A terminal cabinet of 2 mm sheet hangs by its roof from a steel beam, on two M8 bolts 300 mm apart. The sheet is too soft for that alone. Design a stiffener under the roof, inside the cabinet. 300 a year.

Datum: midway between the bolts, which come up from inside. The cabinet's side walls are 172 mm to either side of it. In front, the door's seal begins 25 mm from the bolts' row. Behind, a cable gland's nut begins 41 mm from the row.

Cabinet, contents and cables weigh up to 20 kg, and transport shocks double that, so each bolt pulls with 200 N. The inside is dry but not heated.

The bolts pull 22 mm inboard of the side walls, so the stiffener has to carry 200 × 22 = 4,400 N mm from each bolt to its wall. The 2 mm roof, over a 40 mm width, would see about 165 MPa from that. A flat bar of 40 × 6 mm sees 24 MPa at its weakest section, through a bolt hole.

The bar is 336 mm long and ends 4 mm short of each side wall, clear of the seams there. It thus leads the pull right to the corners, where the walls take it over. At 40 mm wide it reaches 20 mm to either side of the bolts, 5 mm short of the door's seal and well clear of the gland's nut.

It is mild steel S235, sawn from flat stock, with two 9 mm holes 300 mm apart. It is welded to the roof and painted.

The part in CadQuery (millimetres):

```python
"""Roof bar."""

import cadquery as cq

SIDES = (-1, 1)
CLEAR = {5: 5.5, 8: 9, 10: 11, 12: 14, 16: 18, 20: 22}
ROOF_BOLT_X = 150
ROOF_BAR_L = 336
ROOF_BAR_W = 40
ROOF_BAR_T = 6

result = (
    cq.Workplane("XY")
    .rect(ROOF_BAR_L, ROOF_BAR_W)
    .pushPoints([(i * ROOF_BOLT_X, 0) for i in SIDES])
    .circle(CLEAR[8] / 2)
    .extrude(ROOF_BAR_T)
)
```
